Six uprights help to hold a lift cart's roller tracks above its lower frame. Each stands on a rail 30 mm wide whose top is 248 mm over the floor, and reaches the underside of a track flange at 366 mm. The flange spans 180 to 220 mm from the cart's middle, and the roller runs on it from 185 to 210 mm with up to 2.5 kN. The rear pair also holds a crossbar for the boarding step, where 1.2 kN may act 185 mm behind the posts' axes; it is a closed tube without a vent, welded to their inner faces from 300 to 320 mm over the floor. The front pair holds a crossbar for the lift's two hinges, which stand 104 mm either side of the middle and 31 mm behind the posts' axes, and bring up to 2.7 kN each. All joints are welded, and the frame is coated for wet air. The yearly need is 1,800.

Under the roller alone almost any section would do: 2.5 kN on the 243 mm² left beside the vent holes is about 10 MPa. Bending from the crossbars decides the shape. The step twists the rear one with 1.2 kN × 185 mm = 222 N m, most of which can reach one post when the foot is off the middle. A 30 × 30 × 2.5 box tube in S235 has a modulus of about 2.2 cm³ and sees 101 MPa even if one post took it all. The front crossbar brings each post at most 2.7 kN × 91 mm = 246 N m, or 112 MPa. As the hinges stand 31 mm behind the posts, it also bends each one rearward with up to 2.7 kN × 31 mm = 84 N m, or 38 MPa. A corner then sees at most 150 MPa. At mid-height the two vent holes lower the modulus against sideways bending to about 1.9 cm³. Even if all 246 N m reached them, a corner there would see 129 + 38 = 167 MPa, still under the steel's 235 MPa.

The 30 mm width matches the rail below. Centred 195 mm from the cart's middle, the post covers 180 to 210 mm, directly under the roller's path, so the flange isn't bent between roller and post.

It is sawn square to 118 mm, the distance between rail and flange. Both ends are closed by welding, so a 4 mm vent hole goes through two opposite faces at mid-height, the one toward the cart's middle and the one away from it. In the rear pair the inner hole, 307 mm over the floor, opens into the step's closed crossbar, and alone would leave the air there shut in. The outer hole stays free, and vents both posts and crossbar. One length serves all six places.

The model, in build123d:

```python
"""Short post, drawn lying along x about its middle. In the cart x points up, and of the two vented sides -z faces the cart's middle."""

from build123d import *

FRAME_TUBE = (30, 30, 2.5, 4)
VENT = 4  # lets the air out of closed tubes
FRAME_Z = 218
TUBE = FRAME_TUBE[0]
FRAME_TOP = FRAME_Z + TUBE
TRACK_Z = 366
X, Y, Z = Vector(1, 0, 0), Vector(0, 1, 0), Vector(0, 0, 1)
UP = (Align.CENTER, Align.CENTER, Align.MIN)
SIDES = (-1, 1)


def on(origin, z=Z, x=None):
    """A place with its z axis, and its x axis where that matters."""
    return Location(Plane(origin, x_dir=x or (Y if abs(Vector(z).X) > 0.9 else X), z_dir=z))


def drill(d, depth, way, *spots):
    """Holes in the part that is being built, from each spot along way."""
    with Locations(*[on(spot, way) for spot in spots]):
        Cylinder(d / 2, depth, align=UP, mode=Mode.SUBTRACT)


section = FRAME_TUBE
length = TRACK_Z - FRAME_TOP
mitred = False
vented = True

w, h, wall, corner = section
with BuildPart() as tube:
    with BuildSketch(Plane.YZ):
        RectangleRounded(w, h, corner)
        RectangleRounded(w - 2 * wall, h - 2 * wall, corner - wall, mode=Mode.SUBTRACT)
    extrude(amount=length / 2, both=True)
    if mitred:
        for end in SIDES:
            split(bisect_by=Plane((end * length / 2, -w / 2, 0), z_dir=(-end, -1, 0)))
    if vented:
        drill(VENT, h, -Z, (0, 0, h / 2))  # through both faces: in the rear pair the step's crossbar covers the inner hole

result = tube.part
```
